When a prosthetic knee is pressed past straight, a tooth on its upper half has to push a valve sleeve inside the oil-filled damper. This part carries that movement. Heights are from the top of the sleeve at rest.

- Sleeve: flat top, pushed down by up to 1 mm; its spring and drag resist with about 30 N.
- Block: 4 mm hole from 0 to 17.2 mm, then an 11 mm chamber up to 20.2 mm.
- Screw plug above: 3.00 mm bore from 20.2 to 32 mm, with its own O-ring for a 3 mm shaft.
- Tooth: anodised aluminium 7075-T6; its flat underside touches at 44.1 mm, about 6° off square, and slides a little sideways as it presses.
- The part must not bind the sleeve or leave the block when the tooth swings away.
- Oil below the plug, sweat and dust above; millions of cycles.

A straight rod is enough: 2.97 mm in diameter and 44.1 mm long. It has 0.03 mm of play in the plug's bore, which is its only guide. The 4 mm hole below leaves half a millimetre all round, and the foot only butts on the sleeve. So an error of alignment between plug and sleeve can't jam either of them.

The upper end is a half ball, because the tooth slides across it and a flat end would be caught on its edge. The foot is flat with a 0.4 mm chamfer.

A groove 2.3 mm at the root and 0.65 mm wide, 19.45 mm above the foot, takes a small retaining clip. The clip sits in the 11 mm chamber just under the plug and keeps the rod in when nothing presses on it.

The force of 30 N means only about 7 MPa at the groove, so wear decides the material: stainless 420, turned, hardened and ground, for the seal as much as for the tooth.

The tooth itself is too soft for this end. At 30 N the half ball presses on it with a peak of about 2100 MPa, and aluminium 7075-T6 yields under a ball from about 800. So on bare aluminium the rod breaks the anodised skin and wears a hollow, which takes away stroke from the sleeve. The designer of the knee's upper half is therefore asked for a hardened stainless steel pin in the tooth, which sweat won't rust, 2.5 mm in diameter and 6 mm long, pressed in flush with its underside and centred on the 1.3 mm that the rod slides over, 17.9 mm in front of the knee axis. A 3 mm pin would cut 0.4 mm into the tooth's rounded edge, which begins half a millimetre past that stretch; this one reaches 0.15 mm into it, where the edge has risen by less than 0.01 mm. As the pin is flush, the rod keeps its length. The model of the tooth doesn't have this pin yet, and must get it before the parts are made. Steel on steel the peak is about 3200 MPa, which hardened steel bears after a little bedding in.

CAD program (CadQuery, mm):

```python
"""Signal rod. Only the upper plug guides it: its foot butts on the sleeve, and a clip under the plug keeps it in."""

import math
import cadquery as cq

PIVOT_DROP = 163  # knee axis to the pin that the damper turns on
CRANK, CRANK_ANGLE = 25, 135  # from the line to that pin, knee straight
LEAD = 0.4


def sin(degrees):
    return math.sin(math.radians(degrees))


def cos(degrees):
    return math.cos(math.radians(degrees))


CRANK_Y, CRANK_Z = CRANK * sin(CRANK_ANGLE), -CRANK * cos(CRANK_ANGLE)
TILT = math.degrees(math.atan2(CRANK_Y, PIVOT_DROP + CRANK_Z))  # the damper leans back
TOOTH_Z = -19
BODY_TOP = 127
VALVE = (-10, -31)
VALVE_TOP = 97.5
STEM_D = 3
STEM_PLAY = 0.03
PLUG_L = 9.3
SIGNAL_GROOVE = (2.3, 0.65)
SIGNAL_CLIP_Z = BODY_TOP - PLUG_L - 0.75
SIGNAL_TOP = (PIVOT_DROP + TOOTH_Z - STEM_D / 2 + VALVE[1] * sin(TILT)) / cos(TILT) + STEM_D / 2

ROUND_END = (STEM_D - STEM_PLAY) / 2
SIGNAL_L = SIGNAL_TOP - VALVE_TOP

r = ROUND_END
groove_r = SIGNAL_GROOVE[0] / 2
groove_z = SIGNAL_CLIP_Z - VALVE_TOP

result = (
    cq.Workplane("XZ")
    .moveTo(0, 0)
    .lineTo(r - LEAD, 0)
    .lineTo(r, LEAD)
    .lineTo(r, groove_z)
    .lineTo(groove_r, groove_z)
    .lineTo(groove_r, groove_z + SIGNAL_GROOVE[1])
    .lineTo(r, groove_z + SIGNAL_GROOVE[1])
    .lineTo(r, SIGNAL_L - r)
    .threePointArc((r * cos(45), SIGNAL_L - r + r * sin(45)), (0, SIGNAL_L))
    .close()
    .revolve(360, (0, 0, 0), (0, 1, 0))
)
```
